Design the frame round a loudspeaker opening on the left side of a robot's head. It should read as an ear and hold a thin grille.

The head's side is a painted ABS strip 88 mm wide, with covers closing on to both edges, which must stay free. The speaker's axis is the datum; the strip has a 45 mm hole there, and the 50 mm speaker sits inside. The strip is not upright. Measured from the head's middle, its outside is 170 mm out at the axis, 173.5 mm out 45 mm below it, and 163 mm out 42 mm above it.

The grille is a flat plate of 66 x 68 x 2 mm with 13 mm corners, the longer side upright. It should stand upright. Hands and cloths will pass over the ear; no other load. 200 a year.

The grille is flat and upright but the head's side leans, so the frame's depth runs from about 6.3 mm at the bottom to 17 mm at the top. A wedge with a curved back is simple to sinter in PA12, which is then painted.

Its face is 78 x 80 mm, 180 mm out from the head's middle. The sides slope by 8 degrees to at most 81.7 mm at the root, which leaves 3.1 mm of the strip free at each edge for the covers. The front edge is rounded by 3 mm, so a cloth doesn't catch on it.

The grille lies in a recess 2.2 mm deep with 0.5 mm of play all round, on a rim left by a 54 mm through hole. That hole is wider than the strip's 45 mm, so the frame doesn't narrow the sound's way out. The back follows the strip with 0.2 mm for glue.

The recess takes the 2 mm grille and 0.2 mm of glue, so the grille lies flush with the face. In a recess of 1.5 mm it would stand 0.7 mm proud, and a cloth could catch on its square edge. The deeper recess still leaves 4 mm of frame behind it at the bottom.

The part in FreeCAD (millimetres):

```python
"""Left ear. The origin is the head's middle, at the strip's front edge; x points out to the left, y to the rear and z up. The speaker's axis lies at y = 44, z = -2."""

import math
import FreeCAD as App
import Part
from FreeCAD import Vector

BOND = 0.2  # elastic glue line
PLAY = 0.5
HEAD_OUTLINE = [(0, 124, 650), (152, 101, 68), (175, -28, 300), (170, -114, 50), (0, -118, 1500)]  # x, z, corner radius
BAND_W = 88
EAR_AT = (180, BAND_W / 2, -2)
EAR = (78, 80, 18)
GRILLE = (66, 68, 13)
GRILLE_SINK = 2.2  # the 2 mm grille and its glue, flush with the face
SPEAKER_D = 50


def whole(half):
    """The corners of a symmetric outline, from those of its right half."""
    return [*half, *((-x, y, r) for x, y, r in half[::-1] if x)]


def grown(size, by):
    return size[0] + 2 * by, size[1] + 2 * by, size[2] + by


def rounded_rectangle(width, height, radius):
    """The corners of a rectangle about the origin."""
    return whole([(width / 2, -height / 2, radius), (width / 2, height / 2, radius)])


def outline(corners, placement, inset=0.0):
    """A convex wire within corners (u, v, radius) that run anticlockwise, moved in by inset."""
    points, bends = [Vector(u, v, 0) for u, v, _ in corners], []
    for k, corner in enumerate(points):
        a = (corner - points[k - 1]).normalize()
        b = (points[(k + 1) % len(points)] - corner).normalize()
        turn = a.getAngle(b)
        inward = Vector(-a.y - b.y, a.x + b.x, 0).normalize()
        corner = corner + inward * (inset / math.cos(turn / 2))
        radius = corners[k][2] - inset
        reach = radius * math.tan(turn / 2)
        bends.append((corner - a * reach, corner + inward * (radius / math.cos(turn / 2) - radius), corner + b * reach))
    edges = []
    for k, bend in enumerate(bends):
        edges.append(Part.LineSegment(bends[k - 1][2], bend[0]).toShape())
        edges.append(Part.Arc(*bend).toShape())
    wire = Part.Wire(edges)
    wire.Placement = placement
    return wire


def head_prism(y, inset=0.0):
    placement = App.Placement(Vector(0, y[1], 0), App.Rotation(Vector(1, 0, 0), 90))
    face = Part.Face(outline(whole(HEAD_OUTLINE[::-1]), placement, inset))
    return face.extrude(Vector(0, y[0] - y[1], 0))


def make_left_ear():
    # u runs along y, v along z
    turned = App.Rotation(Vector(0, 1, 0), Vector(0, 0, 1), Vector(1, 0, 0))
    front = App.Placement(Vector(*EAR_AT), turned)
    back = App.Placement(Vector(*EAR_AT) - Vector(18, 0, 0), turned)

    corners = rounded_rectangle(*grown(EAR, 2.5))
    taper = 18 * math.tan(math.radians(8))
    part = Part.makeLoft([outline(corners, back), outline(corners, front, taper)], True, True)
    rim = [e for e in part.Edges if e.CenterOfMass.x > EAR_AT[0] - 0.01]
    part = part.makeFillet(3, rim)

    part = part.cut(head_prism((-5, BAND_W + 5), -BOND))

    grille = Part.Face(outline(rounded_rectangle(*grown(GRILLE, PLAY)), front))
    part = part.cut(grille.extrude(Vector(-GRILLE_SINK, 0, 0)))

    speaker = Part.makeCylinder((SPEAKER_D + 4) / 2, 20, Vector(*EAR_AT), Vector(-1, 0, 0))
    return part.cut(speaker)


result = make_left_ear()
Part.show(result)
```
